A 100 W servo motor has to be mounted in a robot's forearm so that its toothed belt can be tightened by moving it. Take the motor's axis as datum, x along the belt.

The motor is 40 mm square, with a 30 mm pilot 2.5 mm high and four holes for M3 on a 46 mm circle, on the diagonals. Its flange is 5 mm thick, and the M3 screws, 8 mm long, come from the motor's side.

The casting has a flat floor in a pocket 66 mm wide, with a 46 mm wide opening in which the motor hangs, and four M4 threads at x ±14, y ±28. Their screws have 9 mm washers. The pulley starts 6 mm above that floor. The belt needs about 4 mm of take-up in its loop each way, and pulls with up to 180 N. Each robot has two such drives: 1,600 a year.

A flat plate between motor and casting does this job, with the motor screwed to it and the plate sliding. It is laser cut from DC01 sheet, tapped and zinc plated.

Moving the motor by 2 mm changes the belt's loop by 4, so the four slots are 4.5 mm wide and allow 2 mm each way. The 9 mm washers bridge them.

The plate is 3.04 mm thick. That gives the M3 screws six turns of thread, takes in the whole 2.5 mm pilot, and leaves almost 3 mm below the pulley. Flange and plate together are 8.04 mm, so the 8 mm screws don't stand out on the belt's side.

At 65.2 mm wide it has 0.4 mm to each side of the pocket, whose walls keep it nearly square to the belt while it is tightened. The 30.3 mm hole centres the motor.

The part in CadQuery (millimetres):

```python
"""Wrist motor plate."""

import cadquery as cq

CLEAR = {3: 3.4, 4: 4.5, 5: 5.5, 6: 6.6, 8: 9, 10: 11, 12: 13.5, 16: 18}
PLATE = 3.04
WRIST_MOTOR_PILOT = 30
WRIST_MOTOR_PCD = 46

result = (
    cq.Workplane("XY")
    .box(48, 65.2, PLATE, centered=(True, True, False))
    .edges("|Z")
    .fillet(3)
    # slots for the plate screws, 2 mm of travel each way
    .faces(">Z")
    .workplane(origin=(0, 0, PLATE))
    .rarray(28, 56, 2, 2)
    .slot2D(4 + CLEAR[4], CLEAR[4])
    .cutThruAll()
    # motor pilot
    .faces(">Z")
    .workplane(origin=(0, 0, PLATE))
    .hole(WRIST_MOTOR_PILOT + 0.3)
    # motor screws
    .faces(">Z")
    .workplane(origin=(0, 0, PLATE))
    .polarArray(WRIST_MOTOR_PCD / 2, 45, 360, 4)
    .hole(3)
)
```
